This is the central body of a wing servo 10 mm thick. It carries motor, gear pins, lower output bearing and circuit board. Heights are from the servo's bottom face, x from its middle.

- Covers: 30 x 10 mm, corners R1.5, meeting the body at 2.4 and 21.8. Their pockets are 27.2 x 9.1 with round ends. Each has four M1.4 screws on 27.3 x 7.3; they reach 2.2 in below and 3.1 above.
- Motor: x -8.3, diameter 8.5, from 1.8 to 20.8, then a 3.99 nose to 21.8. It must shed heat.
- Pins: 1.195 at x -3.05, foot at 18; 1.595 at x 2.5, foot at 16.5, with 320 N on it in a stall. Between x -10 and 4, gears turn directly above 21.8.
- Bearing: 7 outside, x 8.5, from 20 to 22.5. A 2.4 shaft tail hangs below it to 3.4.
- Board: top face at 1.8, with a 1.25 locating hole at x 12. Its tall parts lie between x -3 and 11.
- Wing: two M2 screws across the thickness at x ±18.5, height 8.5, mid-thickness, 45 N each.
- 3,000 a year, with no money for a casting tool. Weight counts.

With no casting tool allowed, I mill it from 6061-T6 and anodise it. Aluminium also spreads the motor's heat.

- The motor's bore is 8.6 mm, which leaves 0.05 mm of bond all round and side walls of 0.7 mm. A 4.0 mm hole centres the nose.
- Pin holes and bearing seat are cut from above in one clamping, so that the gear centres hold. The pin holes are 0.012 mm under the pins for a press fit. Pin holes, bearing seat and the nose's hole are plugged for the anodising and stay bare: a film of 0.01 mm would narrow each by about 0.01 mm and spoil its fit. The thick pin sits 5.3 mm deep against its bending load.
- The bay for board parts and shaft tail is 8 mm wide and runs up to 15.5 to save weight. That still leaves 1 mm under the thick pin's seat.
- Pilots of 27.16 x 9.06 mm enter both covers. The upper one is open for the gears, and the lower one stops the board at 1.8. A 1.2 mm peg locates it.
- The lugs are 6 x 1.5 mm. At the end of the root fillet, 45 × 2.5 / 2.25 = 50 MPa.

The model, in build123d:

```python
"""Middle case. Origin as the servo's."""

from typing import NamedTuple
from build123d import *

LENGTH, THICKNESS, HEIGHT = 30, 10, 35.5
CORNER_R = 1.5
DECK = 21.8  # joint of top cover and middle case
SOLE = 2.4  # joint of middle case and bottom cover
LEAD_IN = 0.3  # chamfer of pilots, pins and seats
BREAK = 0.12  # of a thin wall, whose mate has the full lead-in
LUG_SPAN, LUG_T = 42, 1.5
LUG_ROOT_R, LUG_CORNER_R, LUG_TIP = 1, 1.5, 0.25
LUG_W, LUG_BLEND_R = 6, 1.5
LUG_HOLE_D, LUG_PITCH = 2.2, 37  # for M2 screws into the wing's servo frame
LOWER_LUG_Z = 8.5
SCREW_GRID = (27.3, 7.3)
SCREW_D = 1.4
THREAD_DEPTH = 3.8


class Teeth(NamedTuple):
    """Involute teeth as a hob cuts them; backlash thins each tooth."""
    module: float
    count: int
    shift: float
    tip_d: float
    backlash: float

    @property
    def pitch_d(self):
        return self.module * self.count

    @property
    def root_d(self):
        return self.module * (self.count - 2.5 + 2 * self.shift)


class Mesh(NamedTuple):
    """A pinion, the wheel that it drives, and that wheel's width."""
    pinion: Teeth
    wheel: Teeth
    width: float

    @property
    def centres(self):
        return (self.pinion.pitch_d + self.wheel.pitch_d) / 2

    @property
    def ratio(self):
        return self.wheel.count / self.pinion.count


MODULE = 0.3
SHIFT = 0.6


def mesh(small, large, pinion_d, width, backlash):
    """The pinion is shifted out against undercut and for a rim over its bore, and topped to a land of a quarter module; the wheel is shifted in."""
    pinion = Teeth(MODULE, small, SHIFT, pinion_d, backlash / 2)
    wheel = Teeth(MODULE, large, -SHIFT, round(MODULE * (large + 2 - 2 * SHIFT), 2), backlash / 2)
    return Mesh(pinion, wheel, width)


MESHES = (
    mesh(7, 28, 2.94, width=0.6, backlash=0.03),
    mesh(8, 29, 3.26, width=0.7, backlash=0.03),
    mesh(9, 28, 3.58, width=1.2, backlash=0.02),
    mesh(9, 28, 3.58, width=2.3, backlash=0.015),
    mesh(11, 29, 4.2, width=4, backlash=0.015),
)
PRESS, PLAY = 0.012, 0.005  # on the diameter
OUTPUT_X = 8.5
PIN_B_X = OUTPUT_X - MESHES[4].centres
PIN_A_X = PIN_B_X - MESHES[1].centres
MOTOR_X = PIN_A_X - MESHES[0].centres
BORE_A = 1.2
PIN_A_Z = 18
BORE_B = 1.6
PIN_B_Z = 16.5
LOWER_BEARING = (2.5, 7, 2.5)
SEAT_PRESS = 0.01  # of the outer rings in the aluminium
LOWER_SEAT_D = LOWER_BEARING[1] - SEAT_PRESS
TAIL_HOLE_D = 5
POCKET_L, POCKET_W = 27.2, 9.1
POCKET_R = 2.2
PILOT_PLAY = 0.04
PILOT_TOP = DECK + 0.7
TOP_PILOT_GAP = (-11, 4)  # open for the motor's pinion and the gears
BOTTOM_PILOT_GAP = (-11.5, -5.5)  # open beside the motor
BAY, BAY_W, BAY_TOP = (-3.5, 11.1), 8, 15.5
BOARD_T = 0.8
MAIN_BOARD_Z = 1
PILOT_BOTTOM = MAIN_BOARD_Z + BOARD_T  # the socket's seal presses the board against the pilots
PEG_X = 12
PEG_D = 1.2
PEG_H = 0.7
MOTOR_D, MOTOR_L, MOTOR_Z = 8.5, 19, PILOT_BOTTOM
NOSE_D = 4
BOND_GAP = 0.1
MOTOR_BORE_TOP = MOTOR_Z + MOTOR_L + BOND_GAP
BASE = (Align.CENTER, Align.CENTER, Align.MIN)
TOP = (Align.CENTER, Align.CENTER, Align.MAX)
FLIP = Rot(180, 0, 0)
CORNERS = [(sx * SCREW_GRID[0] / 2, sy * SCREW_GRID[1] / 2) for sx in (-1, 1) for sy in (-1, 1)]


def level(z):
    return Plane.XY.offset(z)


def bay_outline(z, ends, width):
    """A pocket with milled corners at its left end and a half round at its right."""
    with BuildSketch(level(z)) as outline:
        with Locations((ends[1] - width / 2, 0)):
            Circle(width / 2)
            Rectangle(width, width, align=(Align.MAX, Align.CENTER), mode=Mode.SUBTRACT)
            Rectangle(ends[1] - ends[0] - width / 2, width, align=(Align.MAX, Align.CENTER))
        fillet(outline.vertices().group_by(Axis.X)[0], POCKET_R)
    return outline.sketch


def pilot_outline(z, gap):
    """The two ends of a cover's pocket."""
    with BuildSketch(level(z)) as outline:
        SlotOverall(POCKET_L - PILOT_PLAY, POCKET_W - PILOT_PLAY)
        with Locations((sum(gap) / 2, 0)):
            Rectangle(gap[1] - gap[0], THICKNESS, mode=Mode.SUBTRACT)
    return outline.sketch


def lug_plan(z):
    """Case and lugs, seen along the shaft."""
    with BuildSketch(level(z)) as plan:
        RectangleRounded(LENGTH, THICKNESS, CORNER_R)
        Rectangle(LUG_SPAN, LUG_T)
        fillet([v for v in plan.vertices() if abs(v.Y) < LUG_T and abs(v.X) < LENGTH / 2 + LUG_ROOT_R], LUG_ROOT_R)
        chamfer([v for v in plan.vertices() if abs(v.X) > LUG_PITCH / 2], LUG_TIP)
    return plan.sketch


def lug_side(z):
    """Case and a pair of lugs at height z, seen on a broad face."""
    with BuildSketch(Plane.XZ.shift_origin((0, 0, z))) as side:
        Rectangle(LENGTH, 2 * HEIGHT)
        RectangleRounded(LUG_SPAN, LUG_W, LUG_CORNER_R)
        fillet([v for v in side.vertices() if abs(v.Y) < LUG_W and abs(v.X) < LENGTH / 2 + LUG_BLEND_R], LUG_BLEND_R)
        with GridLocations(LUG_PITCH, 0, 2, 1):
            Circle(LUG_HOLE_D / 2, mode=Mode.SUBTRACT)
    return side.sketch


with BuildPart() as case:
    extrude(lug_plan(SOLE), DECK - SOLE)
    extrude(lug_side(LOWER_LUG_Z), THICKNESS, both=True, mode=Mode.INTERSECT)
    # Pilots for both covers; the main board lies against the lower ones
    extrude(pilot_outline(DECK, TOP_PILOT_GAP), PILOT_TOP - DECK)
    extrude(pilot_outline(SOLE, BOTTOM_PILOT_GAP), PILOT_BOTTOM - SOLE)
    chamfer(case.edges().group_by(Axis.Z)[-1] + case.edges().group_by(Axis.Z)[0], LEAD_IN)
    with Locations((PEG_X, 0, PILOT_BOTTOM)):
        Cylinder(PEG_D / 2, PEG_H, align=TOP)
    chamfer(case.edges().group_by(Axis.Z)[0], LEAD_IN)
    # Motor bore and bay, from below
    with Locations(Pos(MOTOR_X, 0, PILOT_BOTTOM) * FLIP):
        CounterSinkHole((MOTOR_D + BOND_GAP) / 2, (MOTOR_D + BOND_GAP) / 2 + LEAD_IN, MOTOR_BORE_TOP - PILOT_BOTTOM, 90)
    extrude(bay_outline(0, BAY, BAY_W), BAY_TOP, mode=Mode.SUBTRACT)
    # Seats of motor nose, pins and bearing, from above
    with Locations((MOTOR_X, 0, DECK)):
        Hole(NOSE_D / 2, DECK - MOTOR_BORE_TOP)
    for x, bore, foot in ((PIN_A_X, BORE_A, PIN_A_Z), (PIN_B_X, BORE_B, PIN_B_Z)):
        with Locations((x, 0, DECK)):
            CounterSinkHole((bore - PLAY - PRESS) / 2, bore / 2 + BREAK, DECK - foot, 90)
    with Locations((OUTPUT_X, 0, PILOT_TOP)):
        CounterSinkHole(LOWER_SEAT_D / 2, LOWER_SEAT_D / 2 + LEAD_IN, LOWER_BEARING[2], 90)
        Hole(TAIL_HOLE_D / 2, PILOT_TOP - BAY_TOP)
    # M1.4 threads
    with Locations(*[(x, y, z) for x, y in CORNERS for z in (SOLE, DECK - THREAD_DEPTH)]):
        Cylinder(SCREW_D / 2, THREAD_DEPTH, align=BASE, mode=Mode.SUBTRACT)

result = case.part
```
